This wall closes the rear of a muffle furnace's insulated casing and carries the connections; 3,600 a year.

Datum: casing centre at the lining's rear face; x right seen from the front, z up.

- Casing: 412 × 350 mm inside, ending 20 mm behind the datum. Floor and top have 5 mm screw holes at x ±30 and ±170, 11 mm behind it.
- A fibre slab in front has close-fitting ports that locate these parts, which pass through the wall: flue 20 mm (85, 45); ceramic inlet tube 16 mm (−85, −39); ceramic probes 8 mm (0, 38) and (−45, 38); heater sleeves 14 mm (±20, −71).
- Fixing lugs behind the wall, screwed to either side of centre: flue ±22 mm, probes ±14 mm, heater terminal ±37 mm about (0, −71). These screws and the casing's are 4.2 × 9.5 mm tapping screws.

Blanket packed in front of the slab pushes back with about 310 N. The flue must be earthed through this wall.

The wall has to hold the packing in, let six parts through and give their lugs a fixing. It is a shallow channel of 1 mm galvanised DX51D, laser-cut and folded. Bare zinc lets the flue's flange make its earth contact.

The 20 mm flanges point backward. The face toward the slab stays flat, and the screws through the casing's floor and top meet the flanges clear of the lining. The eight screws share the push: 310 / 8 = 39 N each. The flat web may bow somewhat; the soft blanket can follow it, and this is to be tested.

The outside is 410 mm wide, which leaves 1 mm at each side for sliding it in. The height is 349 mm. At 350 mm, the same as the casing's inside, there would be no play, and a few tenths of a millimetre of folding scatter could jam it. The 1 mm leaves 0.5 mm at top and bottom, and the screws draw the thin casing onto the flanges.

Each port is 2 mm larger than what passes through it. The slab does the locating, so the steel edge puts no side load on brittle ceramic. The lugs' screws get 3.2 mm holes.

The model, in CadQuery:

```python
"""Bulkhead. Shuts the casing, presses the lining forward and carries the terminals.

Origin on the brief's datum, but here y points up (the brief's z) and z toward the furnace's front.
"""

from math import hypot
import cadquery as cq

THIN = 1
LIP = 20
PILOT = 3.2
CHAMBER_W, CHAMBER_H, CHAMBER_Z = 200, 120, 373
MUFFLE_WALL = 28
MUFFLE_W = CHAMBER_W + 2 * MUFFLE_WALL
MUFFLE_H = CHAMBER_H + 2 * MUFFLE_WALL
BRICK_H = 65
FLOOR_T = 25
WALL_T = 70
ROOF_T = 75
BOARD_PLAY = 1
BLANKET = 8  # soft 10 mm blanket as packed: it takes up the fired muffle's scatter and growth
TUNNEL_W = MUFFLE_W + 2 * BLANKET
TUNNEL_H = BRICK_H + MUFFLE_H + BLANKET
BED_Z = CHAMBER_Z - MUFFLE_H / 2 - BRICK_H
CASING_W = TUNNEL_W + 2 * WALL_T
CASING_H = FLOOR_T + TUNNEL_H + ROOF_T + BOARD_PLAY
CASING_Z = BED_Z - FLOOR_T + CASING_H / 2
BULKHEAD_SCREWS, BULKHEAD_SCREW_Y = (-170, -30, 30, 170), 11
FOLD_PLAY = 1  # in height, so that folding scatter can't jam the wall in the casing
WIRE = 2
COIL_R = 5
TAIL_R = 3
LEAD_D = 4
SLEEVE_D = 14
RING_W, RING_H = CHAMBER_W + MUFFLE_WALL, CHAMBER_H + MUFFLE_WALL
TAIL_OFF = hypot(COIL_R, TAIL_R)
TAIL_X = 0.5 * RING_W / 5 - TAIL_OFF
LEAD_X, LEAD_Z = TAIL_X + (WIRE + LEAD_D) / 2, CHAMBER_Z - RING_H / 2
FLUE_X = 85
FLUE_D = 20
FLUE_UP = 42
FLUE_EAR = 22
PROBE_D, PROBE_UP, PROBES, EAR = 8, 35, (0, -45), 14  # one for the controller, one for the cut-out
TERMINAL_EAR = 37
INLET_D = 16
PORTS = [(FLUE_X, FLUE_UP, FLUE_D), (-FLUE_X, -FLUE_UP, INLET_D)] + [(x, PROBE_UP, PROBE_D) for x in PROBES]
LEAD_PORTS = [(x, -RING_H / 2, SLEEVE_D) for x in (-LEAD_X, LEAD_X)]
BAY_SCREWS = [(x + i * EAR, CHAMBER_Z + PROBE_UP) for x in PROBES for i in (-1, 1)] + [(i * TERMINAL_EAR, LEAD_Z) for i in (-1, 1)]
FLUE_SCREWS = [(FLUE_X + i * FLUE_EAR, CHAMBER_Z + FLUE_UP) for i in (-1, 1)]


def channel(web, legs, length):
    """A thin folded channel along x, by its outside sizes; the back lies on z = 0 and the legs point down."""
    inside = (
        cq.Workplane("XY", origin=(0, 0, -legs))
        .box(length, web - 2 * THIN, legs - THIN, centered=(True, True, False))
        .edges("|X and >Z").fillet(THIN)
    )
    return (
        cq.Workplane("XY", origin=(0, 0, -legs))
        .box(length, web, legs, centered=(True, True, False))
        .edges("|X and >Z").fillet(2 * THIN)
        .cut(inside)
    )


wall = (
    channel(CASING_H - FOLD_PLAY, LIP, CASING_W - 2 * THIN)
    .copyWorkplane(cq.Workplane("XZ", origin=(0, -CASING_H / 2, 0)))
    .pushPoints([(x, -BULKHEAD_SCREW_Y) for x in BULKHEAD_SCREWS])
    .hole(PILOT)
)
back = cq.Workplane("XY")
for x, up, d in PORTS + LEAD_PORTS:
    wall = (
        wall.copyWorkplane(back)
        .pushPoints([(x, CHAMBER_Z + up - CASING_Z)])
        .hole(d + 2 * BOARD_PLAY)
    )
wall = (
    wall.copyWorkplane(back)
    .pushPoints([(x, z - CASING_Z) for x, z in BAY_SCREWS + FLUE_SCREWS])
    .hole(PILOT)
)

result = wall
```
